In a slotted air cylinder, two bands close the slot and part as the carriage passes. This piece sits at each end of the carriage's web and guides them apart. In mm: x outward from the web's end, z from the bore's axis.

- Web: 4.4 thick, from z 9.1 to 24.1, with open space above and below.
- Outer band, 16 wide: its underside is level at z 25.7 up to x -2.4, then curves down on an 80 radius through 15°.
- Inner band: its back is level at z 6 up to x -4.2, then curves up on a 25.8 radius through 32°. Two lips stand on its back, 4.6 apart and 2.2 high.
- Slot: 6 wide at its narrowest.
- A piston head slides on from outside. It has a notch 19.2 wide, 3.2 deep in x, open from z 0 to 12.3. Inside it the carriage's tenon, on which the head sits, reaches up to z 9.1, with a channel 14 wide along its middle.
- The bands and wipers rub with about 15 N in all, at up to 0.8 m/s.
- 6,000 a year.

Both bands rub on this piece all its life, so it is acetal, moulded with smooth edges. Its top follows the outer band's 80 mm radius and its underside the inner band's 25.8 mm, with a rounded nose joining them.

The body is 3.2 mm thick. That passes the 6 mm throat with 1.4 mm a side and fits between the inner band's lips. Such a narrow edge would support the steel band poorly, so a rail 8 mm wide and 1.2 mm thick carries it at the top.

No screw is needed. Two arms, 5 mm long, fork over the web's upper and lower edges with 0.2 mm of play. A cross bridge, 18.8 mm wide and 3 mm long, lies in the piston head's notch, so the head traps the ramp when it is fitted.

The mould parts in the ramp's middle plane, and the gate is at the nose, where no band runs. The parting line does run along both bands' tracks, so any flash there is trimmed flush before the ramp is fitted.

The model, in CadQuery:

```python
"""Band ramp."""

from math import cos, radians, sin
import cadquery as cq

AXIS_Z = 24.5
BORE_H = 24.6
BORE_R = BORE_H / 2
THROAT_FROM = 2.2
INNER_BAND_T = THROAT_FROM
DIP_FROM, DIP_R, DIP_ANGLE = 73.5, 28, 32  # the inner band's way under the web
LIFT_FROM, LIFT_R, LIFT_ANGLE = 87, 80, 15  # the outer band's way over the web
BARREL_TOP_Z = 45
BAND_BED_Z = BARREL_TOP_Z - 0.3
WEB_L = 96
TUNNEL_Z = 48.6
CHANNEL_Z = 33.6
DRAFT = 0.6
RAMP_T, RAMP_FORK, RAMP_PLAY = 3.2, 5, 0.2  # it runs between the inner band's lips
RAIL_W, RAIL_T, RAIL_ANGLE = 8, 1.2, 11  # under the outer band
BRIDGE_L, BRIDGE_W, BRIDGE_Z, BRIDGE_T = 3, 18.8, 9.7, 1.9


def bow(start, radius, angle):
    """Half the length of the level middle of a band's bow, and its height."""
    return start - 2 * radius * sin(radians(abs(angle))), 2 * radius * (1 - cos(radians(angle)))


def arc(start, radius, angle):
    """Start, middle and end of an arc that sets out level; it bends down if radius and angle are negative."""
    return [(start[0] + radius * sin(radians(a)), start[1] + radius * (1 - cos(radians(a))))
            for a in (0, angle / 2, angle)]


dip_level, dip = bow(DIP_FROM, DIP_R, DIP_ANGLE)
lift_level, lift = bow(LIFT_FROM, LIFT_R, LIFT_ANGLE)
top_z, bottom_z = BAND_BED_Z + lift - AXIS_Z, BORE_R - dip + INNER_BAND_T
fork_top, fork_bottom = TUNNEL_Z - AXIS_Z + RAMP_PLAY, CHANNEL_Z - AXIS_Z - RAMP_PLAY

upper = arc((lift_level - WEB_L / 2, top_z), -LIFT_R, -LIFT_ANGLE)
lower = arc((dip_level - WEB_L / 2, bottom_z), DIP_R - INNER_BAND_T, DIP_ANGLE)
lower_tangent = (cos(radians(DIP_ANGLE)), sin(radians(DIP_ANGLE)))
upper_tangent = (-cos(radians(LIFT_ANGLE)), sin(radians(LIFT_ANGLE)))

# The ramp's side view, as wide as the rail
profile = (
    cq.Workplane("XZ")
    .moveTo(*lower[0])
    .threePointArc(lower[1], lower[2])
    .spline([upper[2]], tangents=[lower_tangent, upper_tangent], includeCurrent=True)
    .threePointArc(upper[1], upper[0])
    .lineTo(-RAMP_FORK, top_z)
    .lineTo(-RAMP_FORK, fork_top + 0.4)
    .lineTo(1 - RAMP_FORK, fork_top)
    .lineTo(0, fork_top)
    .lineTo(0, fork_bottom)
    .lineTo(1 - RAMP_FORK, fork_bottom)
    .lineTo(-RAMP_FORK, fork_bottom - 0.4)
    .close()
    .extrude(RAIL_W / 2, both=True)
)

# the rail, which stands proud of the ramp's top until the profile trims it
over, under = (arc((lift_level - WEB_L / 2, top_z - t), -(LIFT_R - t), -RAIL_ANGLE) for t in (-RAIL_T, RAIL_T))
rail = (
    cq.Workplane("XZ")
    .moveTo(*under[0])
    .threePointArc(under[1], under[2])
    .lineTo(*over[2])
    .lineTo(*over[0])
    .close()
    .extrude(RAIL_W / 2, both=True)
)
ramp = profile.intersect(cq.Workplane().box(WEB_L, RAMP_T, WEB_L).union(rail))

# The bridge lies in the head's notch, which traps the ramp
wing = (
    cq.Workplane("XZ", origin=(0, -RAMP_T / 2, 0))
    .moveTo(0, BRIDGE_Z)
    .rect(BRIDGE_L, BRIDGE_T, centered=False)
    .extrude((BRIDGE_W - RAMP_T) / 2, taper=DRAFT)
)

result = ramp.union(wing).union(wing.mirror("XZ"))
```
